Near the end of its outward stroke, an air cylinder traps some air to slow the load. This sleeve, ahead of the piston, makes the trap by entering a rubber lip seal made for 7/16 in (11.1 mm), with a free lip of 10.6 mm. Behind the lip is a steel bore of 11.5 mm.

Use the piston's front face as datum. The lip should close on the sleeve when it is about 16.7 mm ahead of that face, and the stroke ends with it 4.2 mm ahead. The sleeve sits on the rod's 6.3 mm stud and is clamped between the 9.5 mm rod's shoulder, 17.5 mm ahead, and the aluminium piston. The piston has a recess of 15.9 x 2.5 mm, with an O-ring pocket in its floor, 9.6 mm across at the mouth. Landing may press the sleeve with an estimated 5.4 kN. 600 a year.

Two ends matter here: one enters a seal, the other presses on soft metal. The nose narrows from 11.1 to 10.1 mm over 1.5 mm, so its tip slips inside the free 10.6 mm lip and opens it gradually.

At the piston a plain end would bear only on the thin ring outside the O-ring pocket, about 25 mm², and 5.4 kN would press the aluminium at 213 MPa before any clamping. A flange of 15.5 x 2.5 mm, sunk in the recess, bears on 117 mm² and brings that to 46 MPa. It also shuts the O-ring in. The nose has 35 mm² on the rod's shoulder, 152 MPa, again before clamping, which is the higher stress in the brass.

I use C360 brass because it runs smoothly in the lip and is kind to the steel bore if it touches. The 11.1 mm outside and the nose are turned and the 6.35 mm bore reamed in one chucking, so that the outside runs true to the rod.

The model, in OpenSCAD:

```openscad
// Cushion sleeve.

$fn = 96;

IN = 25.4;
SMALL_LEAD = 0.2;
STUD_D = IN / 4;
SLEEVE_D = 7 / 16 * IN;
SLEEVE_L = 11 / 16 * IN;
SLEEVE_NOSE_L = 1.5;
SLEEVE_NOSE = 0.5;
SLEEVE_FLANGE_D = 15.5;  // sunk in the piston, it bears on 117 mm2 round the O-ring's seat
SLEEVE_FLANGE_T = 2.5;
eps = 0.01;

// A through hole from z = 0 down, with a chamfered mouth.
module bored(d, depth, mouth) {
    translate([0, 0, -depth - eps])
        cylinder(d = d, h = depth + 2 * eps);
    translate([0, 0, -mouth])
        cylinder(r1 = d / 2, r2 = d / 2 + mouth + eps, h = mouth + eps);
}

// Half the section of a round piece, from [diameter, z] points.
module outline(points) {
    polygon([for (p = points) [p[0] / 2, p[1]]]);
}

// The nose, which leads into the cushion cup, points up.
module sleeve_outline() {
    outline([
        [0, -SLEEVE_FLANGE_T],
        [SLEEVE_FLANGE_D, -SLEEVE_FLANGE_T],
        [SLEEVE_FLANGE_D, 0],
        [SLEEVE_D, 0],
        [SLEEVE_D, SLEEVE_L - SLEEVE_NOSE_L],
        [SLEEVE_D - 2 * SLEEVE_NOSE, SLEEVE_L],
        [0, SLEEVE_L]
    ]);
}

module sleeve() {
    difference() {
        rotate_extrude() sleeve_outline();
        translate([0, 0, SLEEVE_L])
            bored(STUD_D, SLEEVE_L + SLEEVE_FLANGE_T, SMALL_LEAD);
    }
}

sleeve();
```
